Someone who sees a fire on the cooking line pulls a ring on the side of the hood, and this part holds that ring's station and screens what lies behind it. Take the ring's axis at the front face as datum: the hood's wall is 58 mm to the left. The station has a 112 mm round flange, a 21 mm barrel through the front and four 4.2 mm tapping screws on a 56 mm square; its rope turns into the wall 85 mm behind the front. A bracket to be welded on behind has shelves 49 mm above and below the axis, which meet the outer side but start 2.7 mm behind the front face, and its fixing nuts sit 59 mm above and below, 17 and 89 mm back. Those nuts should not show from the front or the outer side. The pull is 178 N straight forward. The kitchen wall is greasy and washed daily.

Two faces need covering, the front and the outer side, so this is a single L of 1.2 mm 304 stainless with a short return at the wall: laser cut, with two bends. The bracket closes the top and bottom, but for a 1.5 mm slot behind the front sheet. Silicone sealant fills the slot after welding, and the small reliefs at the return's ends.

The front is 116 mm wide, which leaves 2 mm on each side of the 112 mm flange. It is 132 mm high, so it stands 17 mm beyond each shelf and hides the nuts at 59 mm. The side runs 106 mm back, past the rear nuts at 89 mm and the rope's turn at 85 mm.

A 22 mm hole clears the barrel by 0.5 mm all round. Four 3.2 mm pilot holes take the station's screws; the pull puts 178 / 4 = 45 N on each. The front's edge butts against the wall, and its middle 95 mm turn back along the wall as a return 20 mm deep. The return fits between the bracket's 1.2 mm shelves with 0.3 mm to spare at each end, and is welded to the bracket there, flush with the wall.

On its bend alone, the front is too weak for the pull. The bracket's shelves stop 1.5 mm short of it, so without the return only the bend would hold it: 178 × 58 = 10,300 N·mm on a section of 132 × 1.2² / 6 = 31.7 mm³ makes 326 N/mm², and 304 yields at about 205. The return holds the front's other edge, so each edge takes half the pull, 30 mm from the nearest screws. Even on the return's shorter bend that makes only 89 × 30 / (95 × 1.2² / 6) = 117 N/mm².

CAD program (FreeCAD, mm):

```python
"""Pull box.

x runs to the right from the hood's middle, y back from its front, z up from the floor.
The ring's axis meets the front face at (785, 290, 1232).
"""

import FreeCAD as App
import Part
from FreeCAD import Vector

T = 1.2
R = 1.5  # inside radius on the brake
PILOT = 3.2
CONDUIT = 22
OUT = 727  # the hood's wall, which the box stands against
BOX_Y = 290
BOX_Z = 1232
BOX_W = 116
BOX_D = 106
BOX_H = 132
RETURN_D = 20  # the return along the wall, welded to the bracket
RETURN_H = 95  # fits between the bracket's shelves


def upright(points, height):
    """Extrude an outline, drawn from the box's wall corner, centred on BOX_Z."""
    corners = [Vector(OUT + x, BOX_Y + y, BOX_Z - height / 2) for x, y in points]
    return Part.Face(Part.makePolygon(corners + corners[:1])).extrude(Vector(0, 0, height))


def round_corner(shape, x, y, radius):
    """Fillet the vertical edge at (x, y)."""
    edges = [
        e for e in shape.Edges
        if all(abs(v.X - x) < 1e-4 and abs(v.Y - y) < 1e-4 for v in e.Vertexes)
    ]
    return shape.makeFillet(radius, edges)


box = upright([(0, 0), (BOX_W, 0), (BOX_W, BOX_D), (BOX_W - T, BOX_D), (BOX_W - T, T), (0, T)], BOX_H)
box = round_corner(box, OUT + BOX_W - T, BOX_Y + T, R)
box = round_corner(box, OUT + BOX_W, BOX_Y, R + T)

# The return holds the front's wall edge against the pull; its bend has a relief at each end
wall_return = upright(
    [(0, 0), (2 * (R + T), 0), (2 * (R + T), T), (T, T), (T, RETURN_D), (0, RETURN_D)], RETURN_H
)
wall_return = round_corner(wall_return, OUT + T, BOX_Y + T, R)
wall_return = round_corner(wall_return, OUT, BOX_Y, R + T)
reliefs = Part.makeBox(R + T, T, RETURN_H + 2 * T, Vector(OUT, BOX_Y, BOX_Z - RETURN_H / 2 - T))
box = box.cut(reliefs).fuse(wall_return).removeSplitter()

holes = [(dx, dz, PILOT) for dx in (-28, 28) for dz in (-28, 28)] + [(0, 0, CONDUIT)]
for dx, dz, diameter in holes:
    start = Vector(OUT + BOX_W / 2 + dx, BOX_Y - T, BOX_Z + dz)
    box = box.cut(Part.makeCylinder(diameter / 2, 3 * T, start, Vector(0, 1, 0)))

result = box
Part.show(result)
```
